- Part of the frame under the table of a wire stand. It runs in the direction in which the wire pulls.
- The frame is 600 long that way and 470 across, measured outside. This part forms one of its 600 sides.
- It meets the two cross members at the corners, flush above and below. They are 50 high.
- Legs 50 square and 520 long stand under the corners, anchored to the floor.
- A steel table 20 thick lies on top.
- The wire pulls with 1,100 N, 0.8 m above the table. Four legs share the sideways force; the tilting moment puts up to 165 N m on this part between its legs.
- In a workshop; 20 a year.

Sideways pull bends the corners. Each leg takes 275 N at 520, or 143 N m if its foot gives no help. Tilting adds up to 165 N m. A square tube 50 × 50 × 3 has a section modulus of about 8,000 mm³ and would see 39 N/mm² even if both met at one place. Strength is no issue; the size follows from the cross members and legs, with which it should lie flush.

I saw it from S235 tube, 600 over its long side, with a 45° mitre at each end. The mitres close the tubes' ends without caps and give a weld on all four sides of the corner. Both ends are alike, so the tube can go on either side of the frame. It has no holes.

The part in build123d (millimetres):

```python
"""Stand end."""

from math import radians, tan
from build123d import *

def about(size, middle=0):
    return (middle - size / 2, middle + size / 2)


WALL = 3  # frame tubes
DECK_TUBE = 50
STAND_W = 600
CUT = Mode.SUBTRACT


def rounded_face(plane, outline):
    """A sketch of corners (u, v) or (u, v, radius)."""
    with BuildSketch(plane) as face:
        Polygon([corner[:2] for corner in outline], align=None)
        for u, v, radius in (corner for corner in outline if len(corner) == 3):
            fillet(face.vertices().sort_by_distance((u, v, 0))[0], radius)
    return face.sketch


def prism(axis, outline, span, mode=Mode.ADD):
    """An outline extruded along an axis."""
    plane = {"X": Plane.YZ.offset(min(span)), "Y": Plane.XZ.offset(-max(span)), "Z": Plane.XY.offset(min(span))}[axis]
    extrude(rounded_face(plane, outline), abs(span[1] - span[0]), dir=plane.z_dir, mode=mode)


def oblong(u, v, radius):
    return [(u[0], v[0], radius), (u[1], v[0], radius), (u[1], v[1], radius), (u[0], v[1], radius)]


def box_tube(length, width, height, wall, start=0, end=0):
    """Tube along x, from y = 0 to its width, centred in height. Mitres shorten the side at y = width."""
    with BuildPart() as tube:
        prism("X", oblong((0, width), about(height), 1.5 * wall), (0, length))
        prism("X", oblong((wall, width - wall), about(height - 2 * wall), 0.5 * wall), (0, length), CUT)
        if start or end:
            prism("Z", [(0, 0), (length, 0), (length - width * tan(radians(end)), width), (width * tan(radians(start)), width)], about(height + 2), Mode.INTERSECT)
    return tube.part


length = STAND_W
mitre = 45

result = box_tube(length, DECK_TUBE, DECK_TUBE, WALL, mitre, mitre)
```
